Stacked sample plates stand behind a cabinet door, and a tall slot in its skin shows how many are left; design the pane that closes this slot. The slot is 48 mm wide and 497 high, with 3.5 mm corners, in a flat skin 3 mm thick. With the slot's centre as datum, a 1 mm gasket lies on the skin's inner face, is glued to it and to the pane, and has an opening of 40 × 489 mm. Steel rails cross 6 mm below the slot and 3 mm above it; their fronts stand 3 mm behind the skin, with edges rounded to 3 mm. At the sides there are more than 40 mm free. The pane meets fingers and cleaning cloths in a dry laboratory, and 300 a year are wanted.

A flat slot needs only a flat pane, so it is cut from 3 mm clear acrylic sheet and needs no forming tool.

It measures 68 × 504 mm. At the sides, where there is room, it laps the slot by 10 mm, which gives the gasket a broad land. Above and below, the rails leave little: the pane laps 3 mm at the top and 4 mm at the bottom. Its back lies 4 mm behind the skin, 1 mm deeper than the rails' fronts. The upper rail's rounded edge still leaves it 0.6 mm.

The gasket's opening is smaller than the slot, so the gasket covers a band of the pane at least 7 mm wide all round. The inner 4 mm of that band cross the open slot, so only the laps hold the pane to the skin: a finger's push pulls on their glue, mostly on the 10 mm strips at the sides. Corners of 2 mm take off the sharp points.

The part in CadQuery (millimetres):

```python
"""Slot window. The origin is the cabinet's front left corner, on the floor: the slot's centre lies at x = 848, z = 617.5. The skin's outer face is y = 0, and y runs inward."""

import cadquery as cq

WALL = 3
SLOT_XS, SLOT_ZS = (824, 872), (369, 866)
GASKET_T = 1

PANE_Y = WALL + GASKET_T
SLOT_PANE = ((SLOT_XS[0] - 10, SLOT_XS[1] + 10), (SLOT_ZS[0] - 4, SLOT_ZS[1] + 3))

(x0, x1), (z0, z1) = SLOT_PANE

result = (
    cq.Workplane("XY")
    .box(x1 - x0, WALL, z1 - z0, centered=False)
    .edges("|Y")
    .fillet(2)
    .translate((x0, PANE_Y, z0))
)
```
